We need the blade that tells the robot where its vertical axis is. It rides on the side of the slider and passes through slotted photo sensors fixed in a row along the travel.

Measure from the slider's side face and from the line of its two M3 threads, which are 20 apart along the travel. Each sensor's slot is 3 wide, with its middle 0.6 out from that face. The sensor's arms begin 18 behind the thread line, and the slot's floor is 25.5 behind it. The heads of the sensor's own two screws lie in line with the slot, one beyond each end of it, with their tops 23.85 behind the thread line. A fixed wall stands 5.2 out from the face.

The axis homes upward. The home sensor sits 50 below the top limit sensor and must stay covered until that limit has tripped. The limit sensors will be placed to suit the ends of your blade. Speed 500 mm/s, no load, greasy air. One per robot, 200 a year.

A flat blade is enough, because the slot's middle is only 0.6 mm out from the slider's face. Sheet of 1.21 mm puts the blade's own middle there, with 0.9 mm free on each side and no bend. It is 304 stainless, laser-cut and tumbled, and needs no coating that could wear or flake into a sensor.

The length comes from homing. When the top limit trips, the blade must still cover a sensor 50 mm lower, so it is 55 mm long, 5 mm more than that.

It reaches 23 mm behind its screws: 5 mm into the slot, 2.5 mm short of its floor and 0.85 mm clear of the heads of the sensor's screws. In front of the screw line there are 4 mm of metal. Two 3.4 mm holes take M3 button screws, whose heads stay 2.3 mm off the wall. The corners have 1.5 mm radii.

The model, in build123d:

```python
"""Z flag: x runs up the travel, y forward from the screw line, and z out from the slider's side face."""

import math
from types import SimpleNamespace as Sizes
from typing import NamedTuple
from build123d import *

THIN = 1.21
SMALL = Sizes(
    half=51, wall=3, wall_top=45, floor=5, channel=21.5, seat=14, deck=14, shoulder=1.5, rib=36,
    side_grooves=[(7, 9.5, 0.6), (21, 28, 0.6)],
    top=66, cover_flat=27, cover_half=39.5, cover_edge=61.5, cover_lip=57.5, cap_shoulder=45, cover_screw=(3, 13.5, 9),
    rib_x=23, rib_under=57,  # under the cover
    wing_in=43, wing_out=55, wing_under=46.5, wing_top=70, shelf=55, body=42.8, belly=15, carriage=90,
    home=50,  # from the top limit: Z homes upward, and its flag covers the home sensor until the top limit has tripped
    axis=34, rail_x=29, block_y=(-26, 20), sensor_z=5, flag=55, flag_y=-3, flag_z=33, flag_high=27,
    housing=33, chamber=30, ear=43, ear_top=45, post=22, tongue=20, keel=10,
    foot_screw=4, foot_y=(7, 25), motor_screws=(16, 16), drive_end=38, past_locknut=5, nut_screws=(0, 45, 135, 180),
    bumpers=[(-36, 38), (36, 38)], bumper=Sizes(d=12, short=10, long=18), clips=(150, 205, 260),
    rail=Sizes(half=6, high=8, waist=1, pitch=25, screw=3, length=10, sunk=4.5),  # size 12 miniature rail
    block=Sizes(half=13.5, under=3, top=13, length=34.7, steel=22, holes=(10, 7.5), thread=4, screw=25, sunk=6))
FLAG_SCREWS, FLAG_CLEAR = 10, 5
UP = (0, 0, 1)
DOWN = (0, 0, -1)
BOTH = (-1, 1)
PITCH = {3: 0.5, 4: 0.7, 5: 0.8, 6: 1, 8: 1.25, 12: 1.5}
TAP_DRILL = {3: 2.5, 4: 3.3, 5: 4.2, 6: 5, 8: 6.8, 12: 10.5}
CLEARANCE = {3: 3.4, 4: 4.5, 5: 5.5, 6: 6.6, 8: 9}
COUNTERBORE = {3: 6, 4: 8, 5: 9.5, 6: 11, 8: 14}
RUN_OUT, REAM_STOCK = 3, 0.2  # pitches drilled past a blind thread; what a reamer takes


class Holes(NamedTuple):
    """Like holes: their mouths, the way they are drilled, and their depth at the full size."""
    kind: str
    d: float
    at: list
    into: tuple
    depth: float
    through: bool
    bore: tuple = (0, 0)
    sink: float = 0


def clear(m, at, into, depth, sunk=0, countersunk=False):
    return Holes("drill", CLEARANCE[m], at, into, depth, True, (COUNTERBORE[m], sunk), round(2.24 * m + 0.1, 1) * countersunk)


def drill(*sets):
    """Cuts sets of holes in the part that is being built."""
    for h in sets:
        r, past = h.d / 2, 0.2 * h.through
        mouth = h.sink / 2 or (r + 0.3 if h.kind == "ream" else r)
        side = [(h.bore[0] / 2, 0), (h.bore[0] / 2, h.bore[1]), (r, h.bore[1])] if h.bore[1] else [(mouth, 0), (r, mouth - r)][:1 + (mouth > r)]
        side.append((r, h.depth + past))
        if not h.through:
            core, more = (TAP_DRILL[h.d] / 2, RUN_OUT * PITCH[h.d]) if h.kind == "tap" else ((round(h.d) - REAM_STOCK) / 2, 1)
            side += [(core, h.depth), (core, h.depth + more)]
        tool = turned([(0, 0), *side, (0, side[-1][1])])
        with Locations(*[Plane(p, z_dir=h.into) for p in h.at]):
            add(tool, mode=Mode.SUBTRACT)


def rounded(corners):
    """The runs of a closed outline through corners (x, y) or (x, y, radius): lines (a, b) and arcs (a, middle, b)."""
    turns = []
    for before, corner, after in zip([corners[-1], *corners], corners, [*corners[1:], corners[0]]):
        p, radius = Vector(*corner[:2]), sum(corner[2:])
        a, b = (Vector(*before[:2]) - p).normalized(), (Vector(*after[:2]) - p).normalized()
        half = math.radians(a.get_angle(b)) / 2
        back, bulge = radius / math.tan(half), radius / math.sin(half) - radius
        turns.append((p + a * back, p + (a + b).normalized() * bulge, p + b * back) if radius else (p,))
    runs = []
    for turn, following in zip(turns, [*turns[1:], turns[0]]):
        runs += [turn] * (len(turn) == 3) + [(turn[-1], following[0])] * ((turn[-1] - following[0]).length > 1e-6)
    return runs


def outline(corners):
    with BuildSketch() as sketch:
        with BuildLine():
            for run in rounded(corners):
                ThreePointArc(*run) if len(run) == 3 else Line(*run)
        make_face()
    return sketch.sketch


def turned(corners):
    """A solid about z, from corners (radius, z)."""
    with BuildPart() as part:
        revolve(Plane.XZ * outline(corners), Axis.Z)
    return part.part


def rectangle(x, y, radius=0):
    return [(x[0], y[0], radius), (x[1], y[0], radius), (x[1], y[1], radius), (x[0], y[1], radius)]


def rows(xs, ys, z):
    """A grid of points, row by row, to and fro."""
    return [(x, y, z) for k, x in enumerate(xs) for y in sorted(ys, reverse=k % 2 == 1)]


def each_way(values, middle=0):
    return sorted(middle + k * v for v in values for k in BOTH)


def flag_outline(s):
    low = s.sensor_z + FLAG_CLEAR - s.flag_z
    return rectangle((-s.flag / 2, s.flag / 2), (low, low + s.flag_high), 1.5)


def flag_holes():
    return {"flag": clear(3, rows(each_way([FLAG_SCREWS]), [0], THIN), DOWN, THIN)}


s = SMALL

with BuildPart() as part:
    extrude(outline(flag_outline(s)), THIN, dir=UP)
    drill(*flag_holes().values())

result = part.part
```
